- This line lets ground crew charge a probe's tanks with gas through a valve in its floor.
- Start: a titanium tee whose 6 mm stub, 4 mm bore, points horizontally outward. Its end face is the datum.
- End: the fill valve's titanium stub, same tube size, pointing straight up. Its end lies 33 mm further out and 137 mm below the datum, in the same vertical plane.
- Both stubs have plain ends. Nothing may leak for the whole flight.
- Pressure: 22 bar.
- Temperature: -20 to 50 °C.
- Needed: one a year.

With the tee and the valve in titanium, the pipe is grade 2 titanium too, so it can be welded to both. It uses the same 6 × 1 mm tube, which leaves no step at the joints. Pressure hardly loads it: the wall is thick for so small a bore, and its hoop stress peaks at the inner face with 2.2 × (3² + 2²) / (3² − 2²) = 5.7 MPa.

One bend turns the run from level to upright. An elbow fitting would add another weld to leak-test, so the tube itself is bent. The centreline radius is 18 mm, three times the diameter, which keeps the tube round.

The 33 mm offset then leaves a 15 mm straight at the tee for the bender's clamp and the welding head. The long leg has 119 mm of straight down to the valve.

The part in CadQuery (millimetres):

```python
"""Gas fill pipe. The origin is the centre of the tee's end face; x points outward and y points down."""

import math
import cadquery as cq

LOWER_H, LOWER_T = 15, 15
MID_H = 350
FLOOR_H = LOWER_H + LOWER_T
SHIM_T = 2
TIE_L = MID_H - FLOOR_H - SHIM_T
TANK_RING_R = 450
TANK_H = FLOOR_H + TIE_L / 2
TANK_POLE = 151
BOSS_L = 32
PIPE_D = 6
PIPE_WALL = 1
TEE_LEG = 22
PIPE_BORE = PIPE_D - 2 * PIPE_WALL
GAS_R = TANK_RING_R - (TANK_POLE + BOSS_L + TEE_LEG)
GAS_FILL_R = 300
FILL_H = FLOOR_H + TEE_LEG
FILL_BEND_R = 18


def pipe(first, angle, radius, last):
    """A pipe that starts along x and bends once toward y."""
    turn = math.radians(angle)
    path = (
        cq.Workplane("XY")
        .lineTo(first, 0)
        .tangentArcPoint((radius * math.sin(turn), radius * (1 - math.cos(turn))))
        .line(last * math.cos(turn), last * math.sin(turn))
    )
    return cq.Workplane("YZ").circle(PIPE_D / 2).circle(PIPE_BORE / 2).sweep(path)


GAS_FILL_PIPE = (GAS_FILL_R - GAS_R - TEE_LEG - FILL_BEND_R, 90, FILL_BEND_R, TANK_H - FILL_H - FILL_BEND_R)

result = pipe(*GAS_FILL_PIPE)
```
